Staff stop, charge and service a serving robot through the rear of its skirt, 1,000 of which are made a year. Heights are from the floor, y from the wheel axle, rearward. The skirt stands 34 to 215 mm high. It starts at side panels at y 152, x ±246, and must stay inside lines from (±245.5, 200) to (±89, 375), so the robot can turn in an aisle, and inside y 375. Chassis straps with M3 nuts stand behind it at y 160 and at (±135.5, 323), 67 and 188 high. A battery 86 wide and 84 high slides out rearward, its underside 40 high; its hatch has M4 screws at x ±54.5, 84 high. Charging bars need four 7.5 mm holes at x ±30, 152 and 182 high. One slanted side takes a 22 mm stop button, the other a 19 mm power button, a 19 mm brake knob pulled with 55 N, and a 16 mm socket.

The limits already describe the plan: two short sides, two facets and a flat back. The facets give the controls a flat wall that faces someone standing behind the robot. One ABS moulding with a 3 mm wall covers it all, its corners rounded to 80 and 60 mm.

The mould opens rearward. The sides therefore close in by 0.5 mm up to y 200, and everything in the back wall is moulded: the battery's opening, 88 × 85 mm, the hatch's screw holes and the holes for the charging bars.

Holes in the facets and sides would need slides in the tool. At 1,000 a year it is cheaper to drill them in a jig. These are the four panel holes, 22.5 mm for the stop button and 0.5 mm over size for the others, and eight countersunk M3 holes on the straps.

The top edge turns inward in a gently rising rim, 14 mm wide, which stiffens the open shell.

The part in CadQuery (millimetres):

```python
"""Rear shell."""

from math import cos, tan
import cadquery as cq

WALL, COVER_WALL = 3, 2.5  # mouldings of the base, and of trays, screens and neck
SEAM = 0.6  # gap between two covers
CLEAR = {3: 3.4, 4: 4.5, 5: 5.5, 6: 6.6, 8: 9}  # clearance holes, ISO 273 medium
HALF, FRONT, CORNER_R, SEAM_Y = 246, -280, 108, 152
BACK = 375  # the flat back behind the rear column
SKIRT_PLAN = [(HALF - 1.3, FRONT, CORNER_R), (HALF, -SEAM_Y, 0), (HALF, SEAM_Y, 0), (HALF - 0.5, 200, 80), (89, BACK, 60)]  # right half: x, y, radius
SKIRT_Z0, SKIRT_Z1, RIM_Z, RIM_W, SKIRT_EDGE_R = 34, 212, 215, 14, 4
SEAM_SCREW_Y, SEAM_SCREW_Z = 160, (67, 188)
FACET_SCREW_ALONG = 165
STOP_ALONG = 64
STOP_Z = 186
STOP_HOLE = 22.5
CONTACT_Z = 167
CONTACT_PITCH = 30
CONTACT_SCREW_X = 30
CONTACT_HOLE = 7.5
BUTTON_D, CHARGE_SOCKET_D, PANEL_PLAY = 19, 16, 0.5
PANEL_SPOTS = [(50, STOP_Z), (90, STOP_Z), (70, 150)]  # the brakes' hand release, power button and socket, along the other rear facet
FLOOR_Z = 40
BATTERY_W = 86
BATTERY_H = 84
BATTERY_PLAY = 0.5
HATCH_Z = 84
HATCH_SCREWS = [(-54.5, 0), (54.5, 0)]
SIDES = (-1, 1)
UP = (0, 0, 1)
BEHIND = (0, 1, 0)


def symmetric(half):
    return half + [(-x, y, r) for x, y, r in reversed(half)]


def turns(corners):
    """Each corner with the ways in and out of it."""
    spots = [cq.Vector(x, y) for x, y, _ in corners]
    return [(p, (p - spots[k - 1]).normalized(), (spots[(k + 1) % len(spots)] - p).normalized(), corners[k][2]) for k, p in enumerate(spots)]


def outline(corners, z, by=0):
    """The wire through the rounded corners at that height, drawn in by so much."""
    path = cq.Workplane("XY", origin=(0, 0, z))
    for k, (p, a, b, r) in enumerate(turns(corners)):
        p = p + cq.Vector(-a.y - b.y, a.x + b.x) * (by / (1 + a.dot(b)))
        r = r and r - by
        half = a.getAngle(b) / 2
        start, end = p - a * (r * tan(half)), p + b * (r * tan(half))
        path = path.lineTo(start.x, start.y) if k else path.moveTo(start.x, start.y)
        if r:
            middle = p + (b - a).normalized() * (r * (1 / cos(half) - 1))
            path = path.threePointArc((middle.x, middle.y), (end.x, end.y))
    return path.close().val()


def drafted(corners, rows, z, r):
    """A loft of the outline at each (height, inset), with its edge at one height rounded."""
    body = cq.Solid.makeLoft([outline(corners, height, by) for height, by in rows], True)
    return (
        cq.Workplane(obj=body)
        .edges()
        .filter(lambda e: abs(e.Center().z - z) < 0.01)
        .fillet(r)
    )


def facing(point, way):
    """A plane whose normal points that way; on an upright face its y points up."""
    way = cq.Vector(*way).normalized()
    return cq.Plane(origin=point, xDir=cq.Vector(*UP).cross(way), normal=way)


def on_skirt(side, stretch, along, z):
    """On a straight stretch of the skirt, so far along from its front end."""
    (x0, y0, _), (x1, y1, _) = SKIRT_PLAN[stretch:stretch + 2]
    way = cq.Vector(x1 - x0, y1 - y0).normalized()
    return facing((side * (x0 + way.x * along), y0 + way.y * along, z), (side * way.y, -way.x, 0))


PLAN = symmetric(SKIRT_PLAN)
BACK_FACE = facing((0, BACK, 0), BEHIND)
SEAM_SCREWS = [
    on_skirt(s, stretch, along, z)
    for stretch, along in ((2, SEAM_SCREW_Y - SEAM_Y), (3, FACET_SCREW_ALONG))
    for s in SIDES
    for z in SEAM_SCREW_Z
]
STOP_BUTTON = on_skirt(1, 3, STOP_ALONG, STOP_Z)
HAND_RELEASE, POWER_BUTTON, CHARGE_SOCKET = (on_skirt(-1, 3, along, z) for along, z in PANEL_SPOTS)
PANEL_HOLES = [(STOP_BUTTON, STOP_HOLE), (POWER_BUTTON, BUTTON_D + PANEL_PLAY), (HAND_RELEASE, BUTTON_D + PANEL_PLAY), (CHARGE_SOCKET, CHARGE_SOCKET_D + PANEL_PLAY)]


def skirt(y0, y1):
    """The teal shell between two cross planes."""
    room = drafted(PLAN, [(SKIRT_Z0 - 1, WALL), (SKIRT_Z1 - 2.5, WALL), (RIM_Z - WALL, RIM_W), (RIM_Z + 1, RIM_W)], SKIRT_Z1 - 2.5, WALL / 2)
    shell = drafted(PLAN, [(SKIRT_Z0, 0), (SKIRT_Z1, 0), (RIM_Z, RIM_W + 1)], SKIRT_Z1, SKIRT_EDGE_R)
    span = (
        cq.Workplane("XY", origin=(0, (y0 + y1) / 2, 0))
        .box(3 * HALF, y1 - y0, 2 * RIM_Z, centered=(True, True, False))
    )
    return shell.cut(room).intersect(span)


def countersink(body, place, thread):
    """For ISO 10642 heads."""
    head = 2.24 * thread
    return (
        body.copyWorkplane(cq.Workplane(place).workplane(offset=1))
        .pushPoints([(0, 0)])
        .cskHole(CLEAR[thread], head + 2, 90, depth=6)
    )


shell = skirt(SEAM_Y + SEAM / 2, BACK + 1)

contact_holes = (
    cq.Workplane(BACK_FACE)
    .center(0, CONTACT_Z)
    .rarray(2 * CONTACT_SCREW_X, CONTACT_PITCH, 2, 2)
    .circle(CONTACT_HOLE / 2)
    .extrude(10, both=True)
)
battery_opening = (
    cq.Workplane(BACK_FACE)
    .center(0, FLOOR_Z + BATTERY_H / 2)
    .rect(BATTERY_W + 4 * BATTERY_PLAY, BATTERY_H + 2 * BATTERY_PLAY)
    .extrude(5, both=True)
    .edges("|Y")
    .fillet(1)
)
hatch_holes = (
    cq.Workplane(BACK_FACE)
    .center(0, HATCH_Z)
    .pushPoints(HATCH_SCREWS)
    .circle(CLEAR[5] / 2)
    .extrude(10, both=True)
)
shell = shell.cut(contact_holes).cut(battery_opening).cut(hatch_holes)

for place in SEAM_SCREWS:
    shell = countersink(shell, place, 3)
for place, d in PANEL_HOLES:
    shell = shell.cut(cq.Workplane(place).circle(d / 2).extrude(5, both=True))

result = shell
```
